When a 145 g quadcopter drifts into a flat wall at just under 1 m/s, this piece must touch before the propeller does; there is one on each of the four arms, at 90 degrees to each other, so 240,000 a year. The propeller's tips run at 66 mm radius and its blades stay at least 23.8 mm above the mounting face, a flat shoulder on the pod that spans 49 degrees to each side of the arm's outward line, outside a step of 8.8 mm radius. On that face are a pilot for a 1.7 mm screw at 11.9 mm radius and two 2.1 mm holes at 11.8 mm radius, 30 degrees to each side; the craft has little lift to spare.

Little spare lift rules out a full ring. With four arms, each guard only has to cover its own quarter, so the rim spans 94 degrees, at 78 to 81 mm radius. Its inside stays more than 10 mm beyond the blade tips.

The rim is 3 mm wide and 2 mm high in the middle, and turns into an upright ribbon, 1.3 × 4.7 mm, at its free ends. Three oval spokes, 3.6 mm high at the root and 1.8 mm at the rim, join it to a hub that fills the pod's shoulder. Two pegs take the twist and one screw holds it down.

Polypropylene gives way and springs back. The mould parts on a dish that follows the spokes, without slides.

By estimate it buckles at 5 N toward the rotor, and at 3 N at the rim's ends, so faster hits get through. It also lies below the blades and won't stop a shelf edge.

The model, in build123d:

```python
"""Guard. Fends off a brush at under 1 m/s: it buckles at 5 N toward the rotor, 3 N at the end of its rim, and gives way there to 1 N up or down.
Drawn about the rotor's axis, with x outward along the arm; the mounting face is at z = 7."""

import math
from build123d import *

SUB = Mode.SUBTRACT
WALL = 1.1  # of the hub
DRAFT = 1
BORE_DRAFT = 0.6
BIG_CLEAR = 1.9
BIG_WELL = 3.6
GUARD_RIM = [(0, 78.3, 3, 1, 1), (16, 78.5, 2.6, 1.2, 1), (32, 79.4, 1.8, 2.4, 1), (47, 81.1, 1.3, 4.3, 0.4)]
GUARD_SEAT_R, GUARD_SEAT, GUARD_HUB_R, GUARD_HUB_TOP, GUARD_HUB_ANGLE = 8.8, 7, 15.3, 13.4, 49
GUARD_SCREW_X = 11.9
GUARD_PEG = 2
GUARD_PEG_R = 11.8
GUARD_PEG_ANGLE = 30
SPOKE_ROOT, SPOKE_END, SPOKE_FROM, SPOKE_TO = 10.3, 17, 15, 77
SPOKES = [(-39, -32, 1.9), (0, 0, 2.6), (39, 32, 1.9)]  # angle at the hub and at the rim, width
SPOKE_HIGH, SPOKE_LOW = 3.6, 1.8


def lean(height, angle=DRAFT):
    return abs(height) * math.tan(math.radians(angle))


def polar(radius, angle, z=0):
    return Vector(radius * math.cos(math.radians(angle)), radius * math.sin(math.radians(angle)), z)


def post(d, tip, root, draft=BORE_DRAFT, at=(0, 0)):
    """An upright post or core pin, d across at its tip and wider toward its root."""
    plane = Plane((*at, tip), x_dir=(0.94, 0.34, 0), z_dir=(0, 0, root - tip))
    if not draft:
        return Solid.make_cylinder(d / 2, abs(root - tip), plane)
    return Solid.make_cone(d / 2, d / 2 + lean(root - tip, draft), abs(root - tip), plane)


def slab(x0, x1, y0, y1, tip, root, draft=0):
    """An upright rib or pocket with these sides at its tip, wider toward its root."""
    more, way = 2 * lean(root - tip, draft), math.copysign(1, tip - root)
    plane = Plane(((x0 + x1) / 2, (y0 + y1) / 2, root), x_dir=(1, 0, 0), z_dir=(0, 0, way))
    face, reach = Face.make_rect(abs(x1 - x0) + more, abs(y1 - y0) + more, plane), Vector(0, 0, tip - root)
    return Solid.extrude_taper(face, reach, draft) if draft else Solid.extrude(face, reach)


def smooth(rows, steps, before=None, after=None):
    """Rows at finer steps, on a fair curve through the given ones. before, after: the mirror of a row beyond an end."""
    def ends(p):
        straight = lambda a, b: [2 * u - v for u, v in zip(a, b)]
        return [before(p[1]) if before else straight(p[0], p[1]), *p, after(p[-2]) if after else straight(p[-1], p[-2])]

    poles = rows
    for _ in range(50):
        wide = ends(poles)
        poles = [[b + r - (a + 4 * b + c) / 6 for r, a, b, c in zip(row, *wide[k:k + 3])] for k, row in enumerate(rows)]
    wide, fine = ends(poles), []
    for i in range((len(rows) - 1) * steps + 1):
        k = min(i // steps, len(rows) - 2)
        t = i / steps - k
        weights = ((1 - t) ** 3, 3 * t ** 3 - 6 * t * t + 4, -3 * t ** 3 + 3 * t * t + 3 * t + 1, t ** 3)
        fine.append([sum(w * v for w, v in zip(weights, column)) / 6 for column in zip(*wide[k:k + 4])])
    return fine


def spoke_height(r):
    t = min(max((r - SPOKE_FROM) / (SPOKE_TO - SPOKE_FROM), 0), 1)
    return SPOKE_ROOT + (SPOKE_END - SPOKE_ROOT) * t ** 2.7


def spoke(at_hub, at_rim, width):
    start, end = polar(GUARD_HUB_R - 0.9, at_hub), polar(GUARD_RIM[0 if at_rim == 0 else 2][1], at_rim)
    sections = []
    for t in (k / 12 for k in range(13)):
        p = start + (end - start) * t
        plane = Plane((p.X, p.Y, spoke_height(p.length)), x_dir=(0, 0, 1), z_dir=end - start)
        high = SPOKE_HIGH - 0.8 * t - (SPOKE_HIGH - 0.8 - SPOKE_LOW) * t ** 4
        sections.append(Wire([Edge.make_ellipse(high / 2, min(width * (1 - 0.25 * t), high - 0.05) / 2, plane)]))
    return Solid.make_loft(sections)


def guard_rim():
    half = smooth(GUARD_RIM, 4, lambda r: (-r[0], *r[1:]))
    sections = []
    for angle, r, width, up, down in [(-row[0], *row[1:]) for row in half[:0:-1]] + half:
        side = [(width / 2 - 0.2, -down), (width / 2, -0.25), (width / 2, 0.25), (width / 2 - 0.2, up)]
        sections.append(Wire.make_polygon([polar(r + x, angle, SPOKE_END + z) for x, z in side + [(-x, z) for x, z in side[::-1]]]))
    return Solid.make_loft(sections)


def guard_hub(wall):
    """The quarter ring that fills the pod's shoulder."""
    inner, outer, top = GUARD_SEAT_R + 0.15 + wall, GUARD_HUB_R - wall, GUARD_HUB_TOP - wall
    sweep_angle = 2 * GUARD_HUB_ANGLE - 1 - 11 * wall
    with BuildPart() as hub:
        with BuildSketch(Plane.XZ.rotated((0, 0, -sweep_angle / 2))):
            with BuildLine():
                foot = outer + (0.1 if wall else -0.1)
                Polyline((outer - 3.2, top), (inner + 0.1, top), (inner, GUARD_SEAT), (foot, GUARD_SEAT), (outer, SPOKE_ROOT))
                TangentArc((outer - 3.2, top), (outer, SPOKE_ROOT), tangent=(1, 0))
            make_face()
        revolve(axis=Axis.Z, revolution_arc=sweep_angle)
    return hub.part


screw = (GUARD_SCREW_X, 0)
with BuildPart() as guard:
    add(guard_hub(0))
    add(guard_hub(WALL) - slab(0, 20, -BIG_WELL / 2 - 1, BIG_WELL / 2 + 1, GUARD_SEAT, 15, DRAFT), mode=SUB)
    with PolarLocations(GUARD_PEG_R, 2, -GUARD_PEG_ANGLE, 4 * GUARD_PEG_ANGLE):
        add(post(GUARD_PEG - 0.1, GUARD_SEAT - 2.5, GUARD_HUB_TOP - 0.8))
    add([guard_rim(), *(spoke(*row) for row in SPOKES)])
    add([post(BIG_WELL - 0.1, GUARD_SEAT + 1.2, 15, at=screw), post(BIG_CLEAR, GUARD_SEAT, 15, 0, screw)], mode=SUB)

result = guard.part
```
